A battery pack hangs under a tray inside a sealed tube and must stay pressed against it, because the tray carries its heat away. Datum: tube axis, x along it, z up.
- Tube: 104 mm bore.
- Tray: 96 mm wide, underside at z 1, M3 nuts at x ±30, y ±42.5.
- Pack: 116 × 68 × 37 mm, 600 g, long side along x, its ends rounded to a radius of 9 mm at top and bottom. A soft pad between pack and tray, 1.5 mm thick, must be squeezed to 1.2 mm.
- Shock: 10 g in any direction, 59 N.
- Dry air; the pack may reach 55 °C.
- The pack must come out with ordinary tools.
- 2,000 a year.

Room decides the thickness. The pack's lower edges come close to the bore, so I use 1 mm sheet: its rounded corner reaches 51 mm from the axis, where the tube allows 52.

The strap is a trough, 76 mm long, with feet that turn out under the tray. From tray to trough floor it measures 38.2 mm inside, which is the 37 mm pack plus the pad at 1.2 mm. Tightening the four screws until the feet seat therefore sets the squeeze.

The squeezed pad pushes on the feet all the time. At 0.05 MPa, typical of a soft grade squeezed by a fifth, its 98 × 66 mm give 323 N, and a downward shock adds 59 N. Each foot then bends under 191 N × 8 mm over a section of 12.7 mm³, about 120 MPa, where 5052-H32 yields at 160 or more. So the pad must be a grade that needs no more than 0.05 MPa for this squeeze. Along the tube the trough alone would rely on friction. Two tongues, 24 mm wide, run on to the pack's ends and turn up about 16 mm to hold it without friction. The pack's rounded end bears 9.5 mm above the middle of the floor's sheet, and 59 N there make 140 MPa in a section of 4 mm³. Tongues 16 mm wide would see 210 MPa, 50 above the yield that the sheet is sure to have.

It is laser-cut and bent, then tumbled to take off edges that could cut the pack's sleeve. In dry air it stays bare.

CAD program (CadQuery, mm):

```python
"""Battery strap."""

import math
import cadquery as cq

TRAY_Z = 1
TRAY_WIDTH = 96
BATTERY = (116, 68, 37)  # twelve 18650 cells and their protection board
BATTERY_PAD = (98, 66, 1.5)
BATTERY_Z = TRAY_Z - BATTERY_PAD[2] * 0.8  # the strap squeezes the pad by a fifth
STRAP_T, STRAP_LENGTH, STRAP_SCREWS, STRAP_LIP = 1, 76, (60, 85), 16
STRAP_TONGUE = 24  # width of the tongues, which hold the pack along the tube
CLEARANCE = {3: 3.4, 4: 4.5, 6: 6.6}
K_FACTOR = 0.38
allowance = lambda t, angle=90: math.radians(abs(angle)) * t * (1 + K_FACTOR)

STRAP_HEEL, STRAP_Z = BATTERY[1] / 2 - STRAP_T, BATTERY_Z - BATTERY[2] - STRAP_T
STRAP_END = BATTERY[0] / 2 - STRAP_T

t = STRAP_T
z = STRAP_Z

# floor, wall and foot of one side
wall = BATTERY[1] / 2
strap = (
    cq.Workplane("YZ")
    .moveTo(0, z)
    .lineTo(STRAP_HEEL, z)
    .tangentArcPoint((wall + t, z + 2 * t), relative=False)
    .lineTo(wall + t, TRAY_Z - 2 * t)
    .tangentArcPoint((wall + 2 * t, TRAY_Z - t), relative=False)
    .lineTo(TRAY_WIDTH / 2, TRAY_Z - t)
    .lineTo(TRAY_WIDTH / 2, TRAY_Z)
    .lineTo(wall + 2 * t, TRAY_Z)
    .tangentArcPoint((wall, TRAY_Z - 2 * t), relative=False)
    .lineTo(wall, z + 2 * t)
    .tangentArcPoint((STRAP_HEEL, z + t), relative=False)
    .lineTo(0, z + t)
    .close()
    .extrude(STRAP_LENGTH / 2, both=True)
    .edges("|Z and >Y")
    .fillet(3)
    .mirror("XZ", union=True)
)

# tongue, turned up at the end of the pack
end = BATTERY[0] / 2
lip_z = z + 2 * t + STRAP_LIP - allowance(t)
tongues = (
    cq.Workplane("XZ")
    .moveTo(0, z)
    .lineTo(STRAP_END, z)
    .tangentArcPoint((end + t, z + 2 * t), relative=False)
    .lineTo(end + t, lip_z)
    .lineTo(end, lip_z)
    .lineTo(end, z + 2 * t)
    .tangentArcPoint((STRAP_END, z + t), relative=False)
    .lineTo(0, z + t)
    .close()
    .extrude(STRAP_TONGUE / 2, both=True)
    .edges("|X and >Z")
    .fillet(3)
    .mirror("YZ", union=True)
)

screws = (
    cq.Workplane("XY", origin=(0, 0, TRAY_Z - t))
    .rarray(STRAP_SCREWS[0], STRAP_SCREWS[1], 2, 2)
    .circle(CLEARANCE[3] / 2)
    .extrude(t)
)

result = strap.union(tongues).cut(screws)
```
